On a concrete trowelling rotor, the blades' angle is set by pushing a spinning plate down the shaft. This part does not spin. It takes the push from a rocking yoke and passes it through a ball bearing to the plate.

Heights are below the underside of a fixed housing, with the part at the top of its 14 mm travel, where it must stop against that housing:

- The yoke has two round noses, 18 mm in diameter and 9.5 mm thick, on opposite sides of the shaft. Their inner faces are 52 mm apart, and their axis lies 14 mm down. They push down and pull back up.
- Bearing 55 × 80 × 13 mm, from 28 to 41 mm down. Its outer ring is held by this part.
- The spinning plate starts at 43 mm. Its spigot stands up through the bearing's inner ring to 28 mm.
- A 45 mm sleeve turns inside. The plate slides on it with a bush from 43 to 63 mm down, which has 0.1 mm of play.
- The housing's underside is a ring, flat from 74 to 90 mm in diameter.
- Push: 1.7 kN. Slurry is near. 100 a year.

Everything here is round except the yoke, so a grooved ring does the job and needs no fixed angle. I turn it from C45 and zinc plate it.

The groove is 18.3 mm wide, which gives the noses 0.3 mm of play. Its neck is 50.8 mm across, so 0.6 mm stays free at each side. The 46 mm bore clears the spinning sleeve by 0.5 mm all round while the plate stands square. Its bush lets it tip by 0.1 mm in 20 mm, which moves this part's top edge 0.05 + 43 × 0.1 / 20 = 0.27 mm sideways. That leaves 0.23 mm for the bearing's own play; a 45.3 mm bore, with only 0.15 mm all round, could rub on the sleeve. The neck's wall is 2.4 mm.

The bearing's outer ring is pressed into a seat 13 mm deep. Above it a 74 mm recess, 1 mm high, keeps the inner ring from rubbing. The flange under the groove is 90 mm in diameter. Between groove and recess 3.85 mm of steel remains. Each nose pushes with 850 N, some 8 mm inside the middle of the bearing's shoulder, so this web sees about 70 MPa.

The upper flange is 80 mm in diameter. It takes the pull back up, and its flat top is the stop against the housing.

The part in CadQuery (millimetres):

```python
"""Thrust collar, at the top of its travel. Z points up, and the housing's underside is at z = 127."""

import cadquery as cq

SEAT = 0.02
THRUST_LOW = 86
THRUST_H = 13
COLLAR_GROOVE_Z = 113
NOSE_R = 9
HOUSING_LOW = 127
YOKE_IN = 26

THRUST_TOP = THRUST_LOW + THRUST_H
COLLAR_GROOVE, COLLAR_NECK = (COLLAR_GROOVE_Z - NOSE_R - 0.15, COLLAR_GROOVE_Z + NOSE_R + 0.15), 2 * YOKE_IN - 1.2

low, high, neck = *COLLAR_GROOVE, COLLAR_NECK
half_section = [
    ((80 - SEAT) / 2, THRUST_LOW),
    (90 / 2, THRUST_LOW),
    (90 / 2, low),
    (neck / 2, low),
    (neck / 2, high),
    (80 / 2, high),
    (80 / 2, HOUSING_LOW),
    (46 / 2, HOUSING_LOW),  # the bore clears the sleeve when the plate tips
    (46 / 2, THRUST_TOP + 1),
    (74 / 2, THRUST_TOP + 1),
    (74 / 2, THRUST_TOP),
    ((80 - SEAT) / 2, THRUST_TOP),
]

result = (
    cq.Workplane("XZ")
    .polyline(half_section)
    .close()
    .revolve(360, (0, 0, 0), (0, 1, 0))
    .faces("<Z or >Z")
    .edges()
    .chamfer(0.5)
)
```
